Inside a small driverless vehicle, two posts on each side carry the deck. This piece ties such a pair part-way up, and carries the sheet floor of the slot that a laser scanner looks through. Datum: midway between the posts, in the plane of their outer faces, at the floor sheet's underside; x outward, y along the vehicle, mm.

Requirements:

- Posts: 25 square tube, centres at y ±87.5, each with a round hole of 8.7 in its outer face, centred 3 below the datum.
- Floor sheet: lies on top, with four M5 screws at (18.5, ±60) and (10.5, ±28). It reaches out to x = 73, and nothing else carries it between the posts.
- Nothing may stand above the floor sheet's underside.
- A hand may lean on the floor with 100 N.
- Room: 70 outward and 80 downward.
- Indoors; 400 a year.

The job is to hold two posts at their spacing and to offer four threads, so a flat plate will do. I take 6 mm S235, laser cut, 28 mm wide and 194 long. Six millimetres give the M5 screws a full thread without nuts, and the threads are tapped before welding.

Two tabs of 6 x 6 mm reach 4 mm into the posts. Their diagonal is 8.5 mm, so they fit the round 8.7 holes and set height and spacing by themselves; then the plate is welded to each post above and below. A bead on top would stand above the floor sheet's underside, and the plate as drawn misses that need: its square top edge leaves the weld no room lower down. The edge must get a 3 mm bevel at each post, which the model doesn't have yet, and the weld is ground flush.

With 100 N midway over the 150 mm between the posts, the bending moment is 3.75 N m. Even if a 5 mm hole lay right there, the stress would be about 27 MPa. A hand on the floor sheet's outer edge, 73 mm from the posts' faces, also tips the plate with 7.3 N m. If one post takes it all, the 22 mm of plate that lie on it bend at about 55 MPa, and the welds, 10 mm long above and below with 2 mm throats and 5 mm apart, carry about 73 MPa. S235 yields at 235 MPa, so both hold. The outer corners are rounded at 3 mm.

The model, in CadQuery:

```python
"""Bridge plate. It ties two uprights, which its tabs go into, and carries the slot's floor.
The origin lies 117.5 inward of the posts' outer faces, at the plate's underside, 6 below the floor sheet's."""

import cadquery as cq

LUG_T = 4
PLATE = 6
TUBE = 25
UPRIGHT_X, UPRIGHT_Y = 105, 87.5
WELL_Y = 97
FLOOR_SCREWS = [(136, 60), (128, 28), (128, -28), (136, -60)]
BRIDGE_W = 28
FRAME_X = UPRIGHT_X + TUBE / 2
SIDES = (1, -1)  # the two ends, along y

bridge = (
    cq.Workplane("XY")
    .moveTo(FRAME_X + BRIDGE_W / 2, 0)
    .rect(BRIDGE_W, 2 * WELL_Y)
    .extrude(PLATE)
    .edges("|Z and >X")
    .fillet(3)
)
tabs = (
    cq.Workplane("XY")
    .pushPoints([(FRAME_X, s * UPRIGHT_Y) for s in SIDES])
    .rect(2 * LUG_T, PLATE)
    .extrude(PLATE)
)
screw_holes = cq.Workplane("XY").pushPoints(FLOOR_SCREWS).circle(5 / 2).extrude(PLATE)

result = bridge.union(tabs).cut(screw_holes)
```
